The lower end position of an air cylinder must be set by hand, with a nut on its upper rod. The rod is 20 mm thick and steps down to an M16 × 1.5 thread, 42 mm long. With the rod down, take the top of an acetal stop washer as datum: it is 32 mm across with a 20.5 mm bore, and the rod's step lies 1 mm below it. From there the nut must be able to move 6 mm down the rod and 3 mm up it. An 8 mm thick lock nut jams it from above. It lands at 100 mm/s and then bears 2,380 N. A fitter turns it with his fingers or a pin spanner for 30 to 32 mm nuts, and only with the air vented, as the gap that opens under the nut at each stroke has no guard; 150 are needed a year.

The nut has to pass over the rod's step. Its lower 6 mm is therefore bored to 20.5 mm; at the lowest setting the step stands 5 mm inside, so 1 mm is left. The M16 × 1.5 thread fills the other 14 mm of the 20 mm height.

The outside is 32 mm, to match the washer and the spanner. After the chamfers, the landing face runs from 21.5 to 30 mm, or 344 mm². With 2,380 N that presses the acetal with 6.9 MPa, which it bears easily.

The nut is turned from free-cutting steel and nickel plated against rust. A groove 2 mm wide lets the knurl run out. One radial hole, 4 mm wide and 4 mm deep, takes the spanner's pin and leaves 4 mm of metal to the thread.

The part in CadQuery (millimetres):

```python
"""Stop nut."""

import cadquery as cq

LEAD_IN = 0.5  # chamfer at the mouth of the wide bore
STOP_THREAD = 16
STOP_NUT_D, STOP_NUT_H = 32, 20
STOP_NUT_BORE, STOP_NUT_BORE_L = 20.5, 6  # passes over the rod when the stroke is shortened
STOP_NUT_GROOVE_Z, STOP_NUT_GROOVE_W, STOP_NUT_GROOVE_D = 6, 2, 30
STOP_NUT_CHAMFER = 1
SPANNER_HOLE, SPANNER_DEPTH, SPANNER_Z = 4, 4, 14  # for a pin spanner DIN 1810 B 30-32

groove = (  # run-out of the knurl
    cq.Workplane("XY", origin=(0, 0, STOP_NUT_GROOVE_Z))
    .circle(STOP_NUT_D / 2)
    .circle(STOP_NUT_GROOVE_D / 2)
    .extrude(STOP_NUT_GROOVE_W)
)
spanner_hole = (
    cq.Workplane("XZ", origin=(0, STOP_NUT_D / 2, SPANNER_Z))
    .circle(SPANNER_HOLE / 2)
    .extrude(SPANNER_DEPTH)
)

nut = (
    cq.Workplane("XY")
    .circle(STOP_NUT_D / 2)
    .extrude(STOP_NUT_H)
    .edges("%CIRCLE")
    .chamfer(STOP_NUT_CHAMFER)
    .cut(groove)
    .faces("<Z")
    .workplane(origin=(0, 0, 0))
    .cboreHole(STOP_THREAD, STOP_NUT_BORE, STOP_NUT_BORE_L)
    .faces("<Z")
    .edges(cq.selectors.RadiusNthSelector(0))
    .chamfer(LEAD_IN)
    .cut(spanner_hole)
)

result = nut
```
